Design the gear on the motor shaft of a fast model servo. Measured from the motor's front face, the shaft ends at 3.5 mm. It is 2 mm thick, and its last 2.1 mm are knurled to 2.03 mm. A boss round the shaft ends at 1 mm.

The mate is a hardened steel wheel with 52 teeth, module 0.3, 20 degrees, profile shift -0.2. Its axis is 9.9 mm away and its teeth lie between 2.3 and 3.1 mm. A housing leaves a 5.4 mm bore round the gear and ends at 3.9 mm. The motor can float sideways by a few hundredths before its screws are tight.

Stall torque is 11 mN m on the highest supply; speed reaches about 42,000 rpm. It runs in grease, and 20,000 are needed a year.

The centre distance fixes the tooth count: 2 x 9.9 / 0.3 - 52 = 14. Fourteen teeth would be slightly undercut, so I shift the profile outward by 0.2, which balances the wheel's -0.2 and keeps the 9.9 mm.

At stall the teeth carry only 11 mN m / 2.1 mm = 5.2 N, so brass is strong enough. It is also soft enough for the shaft's knurl to bite into. The bore is 2.0 mm, 0.03 mm under the knurl, with nearly 0.8 mm of metal between it and the tooth roots.

The gear is 2.1 mm long, the whole knurl, and overlaps the wheel's face at both sides. I thin the teeth by 0.05 mm so that the motor's float cannot jam the mesh. It is turned and reamed from bar, then hobbed.

The model, in CadQuery:

```python
"""Motor pinion. z = 0 is its end toward the motor, 1.4 mm from the motor's front face."""

import math
import cadquery as cq

PRESSURE_ANGLE = 20
MOTOR_PINION = (0.3, 14, 0.2, 0.05)  # module, teeth, profile shift, and what the teeth are thinned by for the motor's float
MOTOR_SHAFT_D = 2
MOTOR_PINION_L = 2.1


def tip_d(gear):
    module, teeth, shift, _ = gear
    return module * (teeth + 2 + 2 * shift)


def root_d(gear):
    module, teeth, shift, _ = gear
    return module * (teeth - 2.5 + 2 * shift)


def polar(radius, degrees):
    return radius * math.cos(math.radians(degrees)), radius * math.sin(math.radians(degrees))


def tooth_gaps(gear, length):
    """The gaps between involute teeth, with round roots. A tooth stands on +x."""
    module, teeth, shift, backlash = gear
    angle, pitch_r = math.radians(PRESSURE_ANGLE), module * teeth / 2
    base_r, root_r, out_r = pitch_r * math.cos(angle), root_d(gear) / 2, tip_d(gear) / 2 + 0.02
    thickness = module * (math.pi / 2 + 2 * shift * math.tan(angle)) - backlash

    def flank(radius, side):
        roll = math.acos(min(base_r / radius, 1))
        half_gap = math.pi / teeth - thickness / (2 * pitch_r) - (math.tan(angle) - angle) + (math.tan(roll) - roll)
        return polar(radius, side * math.degrees(half_gap))

    fillet_r = root_r + 0.25 * module
    start_r = base_r  # the flanks run straight from the root's rounding to the base circle
    middle_r = start_r + 0.4 * (out_r - start_r)
    gap = (
        cq.Workplane("XY")
        .moveTo(*flank(fillet_r, -1))
        .threePointArc((root_r, 0), flank(fillet_r, 1))
        .lineTo(*flank(start_r, 1))
        .threePointArc(flank(middle_r, 1), flank(out_r, 1))
        .lineTo(out_r + module, 0)
        .lineTo(*flank(out_r, -1))
        .threePointArc(flank(middle_r, -1), flank(start_r, -1))
        .close()
        .extrude(length)
        .val()
    )
    return cq.Workplane("XY").polarArray(0, 180 / teeth, 360, teeth).eachpoint(lambda place: gap.moved(place))


pinion = (
    cq.Workplane("XY")
    .circle(tip_d(MOTOR_PINION) / 2)
    .circle(MOTOR_SHAFT_D / 2)
    .extrude(MOTOR_PINION_L)
    .cut(tooth_gaps(MOTOR_PINION, MOTOR_PINION_L))
)

result = pinion
```
